Where the halves of a folding shelf meet, each side has a hinge of two lugs on one pin. This is the lug that holds the pin fast. Datum: the pin's axis, with the shelf half extending to one side of it.

- The half's long steel edge, 5 mm wide, starts at the axis. Its underside is 10 mm above.
- The pin has a 6 mm shoulder that seats on the lug's outer face, and a 4.5 mm tail that is upset on the inner face.
- The other half's lug turns on the shoulder, 0.3 mm away. That half's edge swings round the axis at 10 mm distance, through 164 degrees.
- The slat is cut away up to 23 mm from the axis.
- Load along the shelf: 764 N at the axis, of which 257 N acts 7.3 mm outside the lug's mid-plane and 507 N acts 2.8 mm outside it.
- Wet use; 120,000 a year.

The lug hangs a pin 10 mm below a bar and is loaded both along and out of its plane. I stamp it from 2.5 mm S235 and weld its straight back under the edge.

The eye has a 9 mm radius, which leaves 1 mm to the other half's edge as it swings past. From there the lug tapers to a 4 mm toe at 22 mm, 1 mm short of the slat. The back touches the edge from 6 mm outward, so the eye itself stays clear of the weld.

Both loads act outside the plate and bend it where the weld starts. That section is 16.7 x 2.5 mm: (257 × 7.3 + 507 × 2.8) / 17.4 = 189 MPa. The 764 N pull adds about 30 MPa. The total of about 220 MPa is only just under the 235 MPa yield, so it needs a load test.

The hole is 4.7 mm, for the tail alone, so the pin's shoulder seats on the plate and riveting does not clamp the moving lug. The toe's corners are rounded.

The part in OpenSCAD (millimetres):

```openscad
// Inner lug.

$fn = 96;

PLATE_T = 2.5;
PIN_DROP = 10;
EYE_R = 9;
EYE_ARC = [95, 220];
LUG_L = 22;
LUG_TOE = 4;
LUG_HEEL = 6;
TAIL_HOLE = 4.7;
hole = TAIL_HOLE;
tip_r = PLATE_T / 2;

// points of an arc, from angle start through sweep
function arc(r, start, sweep, centre = [0, 0]) =
    let (n = ceil($fn * sweep / 360))
    [for (i = [0 : n])
        let (a = start + sweep * i / n)
        centre + r * [cos(a), sin(a)]];

// start and sweep of the eye's arc
start = EYE_ARC[0];
sweep = EYE_ARC[1];
eye = arc(EYE_R, start, sweep);

// slope of the edge from the eye to the toe
eye_end = eye[len(eye) - 1];
toe_y = PIN_DROP - LUG_TOE;
slope = atan2(toe_y - eye_end[1], LUG_L - eye_end[0]);
toe_turn = 90 - slope;

module lug() {
    linear_extrude(PLATE_T)
        difference() {
            polygon(concat(
                eye,
                // rounded corners at the tip
                arc(tip_r, -toe_turn, toe_turn,
                    [LUG_L - tip_r, toe_y + tip_r * tan(toe_turn / 2)]),
                arc(tip_r, 0, 90, [LUG_L - tip_r, PIN_DROP - tip_r]),
                [[LUG_HEEL, PIN_DROP]]
            ));
            circle(d = hole);
        }
}

lug();
```
